In an electrolyser cell, stiff frames round the edge carry the clamp force. The layers inside them still have to be pressed together to pass current. This pad does that, between a flat metal plate and the felt on the hydrogen side.

- It lies in a window of 46.4 × 50.4 mm with 0.6 mm corner radii, centred on the stack's axis. The felt on top covers 46 × 50 mm.
- The height left for it is 0.61 mm when the cell is dry and 0.59 mm when the membrane has swollen.
- It should press at 2 to 3 MPa at both heights.
- 46 A crosses it from face to face.
- 19 L/h of hydrogen (0 °C, 1 atm) must get from the felt to two vents in the window's front edge, next to the plate.
- Surroundings: wet hydrogen at up to 25 bar and 75 °C, no oxygen.
- Needed: 6,800 a year.

A spring that also conducts and lets gas through suggests carbon-fibre paper. Carbon would corrode on a cell's oxygen side, but here there is only hydrogen.

A ply is 0.21 mm thick when free, and four make 0.84 mm. Pressed to 0.61 mm, each ply is down by 27% and should give about 2.3 MPa; at 0.59 mm, about 2.6 MPa. On 46 × 50 mm that is 2.6 × 2,300 = 6.0 kN. These pressures are estimates, so each roll is tried against its load curve before cutting.

Three plies would be 0.63 mm free and hardly pressed at all. Five would be squeezed by 42%, far more than the four.

The pad covers the same 46 × 50 mm as the felt, so the whole felt is pressed and carries current. In the window that leaves 0.2 mm all round, through which hydrogen also reaches the vents. The corners have 0.4 mm radii, to clear the window's.

The plies run off four rolls and are blanked together in one stroke of a steel-rule die, so their edges match.

The model, in build123d:

```python
"""Spring pad. The cell's spring, at its free thickness; its plies are drawn as one, simplified. It takes up the membrane's swell, and follows 0.03 of creep
with over half of its pressure left. Current crosses it, and hydrogen runs through its pores and round its edge to the vents."""

from build123d import *

ACTIVE = (46, 50)
INLAY_R = 0.4
PAD_PLIES, PLY_T = 4, 0.21
PAD_T = PAD_PLIES * PLY_T


def oblong(size, radius, grow=0):
    """A rounded rectangle, grown all round."""
    with BuildSketch() as plan:
        RectangleRounded(size[0] + 2 * grow, size[1] + 2 * grow, radius + grow)
    return plan.sketch


size = ACTIVE
thickness = PAD_T

with BuildPart() as layer:
    extrude(oblong(size, INLAY_R), thickness)

result = layer.part
```
